In the centre drive of a remote-control car, one upright holds the motor, an idler gear and one end of the centre shaft in line. Datum: the centre shaft's axis, x across, y up.
- Chassis plate: 38 mm below the axis; M4 screws come up through it at x = −102, −40 and 14 mm.
- Centre shaft: a 28 × 7 mm ball bearing, which slides in from the gear side.
- Idler: fixed pin of 7.02 mm at x = −53.75, y = 0; 356 N across it, 7 mm from the upright's face.
- Motor: 1.12 kg, 56 mm across and 95 mm long, on the side away from the gears; shaft at x = −85, y = 0, 16 mm pilot, four M4 threads 8 mm deep on a 30 mm circle.
- The gears run 2 mm from the upright's face.
- A battery tray begins at x = 50 mm.
- Deck: its underside is 38 mm above the axis, but it is open over the upright, out to x = ±118 mm.
- Gear cover: a hood from x = −102 to 39 mm and up to 39 mm above the axis; the upright shuts its open side, 0.3 mm away.
- Bumps of 3 g; 100 a year.

Gear centres of 53.75 and 31.25 mm must hold for the teeth to run well, so the bearing seat, pin hole and motor pilot are milled in one set-up. The piece is 10 mm 6061-T6 plate, 149 mm wide and 77 mm high, anodised.

Ten millimetres leaves a 3 mm shoulder behind the 7 mm bearing seat and gives the idler pin a long press fit. The seat is 28.01 mm, so the bearing slides in.

The motor's screws are countersunk from the gear side, as only 2 mm separates the face from the gears.

Three M4 threads in the foot hold it down. In a 3 g bump the motor's 33 N, 47 mm out, tips the stand over half its thickness: 33 × 47 ÷ 5 = 310 N, carried mostly by the two screws beside the motor. The top corners follow the gears and the motor with large radii.

The model, in CadQuery:

```python
"""Motor stand."""

from math import radians, tan
import cadquery as cq

FLOOR_Z, PILLAR_H = 74, 76  # top of the chassis plates, and the room under the decks
DRIVE_Z = FLOOR_Z + PILLAR_H / 2
PITCH = {3: 0.5, 4: 0.7, 5: 0.8, 6: 1}
CLEAR = {3: 3.4, 4: 4.5, 5: 5.5, 6: 6.6}
BREAK = 0.4
SEAT_PRESS = 0.01
SEAT_6902 = 28 + SEAT_PRESS  # H7: the outer ring slides in
SPUR_M = 1.25
MOTOR_TEETH = 18
IDLER_TEETH = 32
SPUR_TEETH = 54
IDLER_Y = -SPUR_M * (SPUR_TEETH + IDLER_TEETH) / 2
MOTOR_Y = IDLER_Y - SPUR_M * (IDLER_TEETH + MOTOR_TEETH) / 2
STAND_T = 10
MOTOR_STAND_SCREWS = (-102, -40, 14)
MOTOR_SCREW_R = 15
MOTOR_PILOT = 16
IDLER_PIN_D = 7
COVER_WALL = 2


def outline(points):
    """A closed polygon; a third number rounds that corner."""
    corners = [p[:2] for p in points]
    sketch = cq.Sketch().polygon([*corners, corners[0]])
    for x, y, radius in (p for p in points if len(p) > 2):
        sketch = sketch.reset().vertices(cq.selectors.NearestToPointSelector((x, y, 0))).fillet(radius)
    return sketch.reset()


def point_of(d):
    """The length of a 118 degree drill's point."""
    return d / 2 / tan(radians(59))


def core_depth(size, depth):
    return depth + 2.5 * PITCH[size]


def tapped(place, size, depth):
    """A blind thread, with the tap drill's hole under it."""
    core, floor = size - PITCH[size], core_depth(size, depth)
    return (
        cq.Workplane("XY", origin=place)
        .polyline([(0, 0), (size / 2, 0), (size / 2, depth), (core / 2, depth), (core / 2, floor), (0, floor + point_of(core))])
        .close()
        .revolve(360, (0, 0), (0, 1))
    )


def stand(edge, feet):
    """An upright of the centre drive about the shaft's axis, with the 6902 seat opening to z = 0; x runs across the car and y up."""
    body = (
        cq.Workplane("XY")
        .placeSketch(outline(edge))
        .extrude(STAND_T)
        .faces("<Z")
        .workplane(origin=(0, 0, 0))
        .cboreHole(24, SEAT_6902, 7)
        .faces("<Z")
        .edges(cq.selectors.RadiusNthSelector(0))
        .chamfer(BREAK)
    )
    for x in feet:
        body = body.cut(tapped((x, FLOOR_Z - DRIVE_Z, STAND_T / 2), 4, 10))
    return body


HOOD_R = SPUR_M * (SPUR_TEETH + 2) / 2 + 2 + COVER_WALL
HOOD = [(HOOD_R, FLOOR_Z - DRIVE_Z), (HOOD_R, HOOD_R, HOOD_R - 2), (-18, HOOD_R, 30)]

result = (
    stand([*HOOD, (MOTOR_Y - 25, 24, 18), (MOTOR_Y - 25, FLOOR_Z - DRIVE_Z)], MOTOR_STAND_SCREWS)
    .faces("<Z")
    .workplane(origin=(IDLER_Y, 0, 0))
    .hole(IDLER_PIN_D)
    .faces("<Z")
    .workplane(origin=(MOTOR_Y, 0, 0))
    .hole(MOTOR_PILOT)
    .faces("<Z")
    .workplane(origin=(MOTOR_Y, 0, 0))
    .polarArray(MOTOR_SCREW_R, 45, 360, 4)
    .cskHole(CLEAR[4], 2 * 1.12 * 4, 90)
)
```
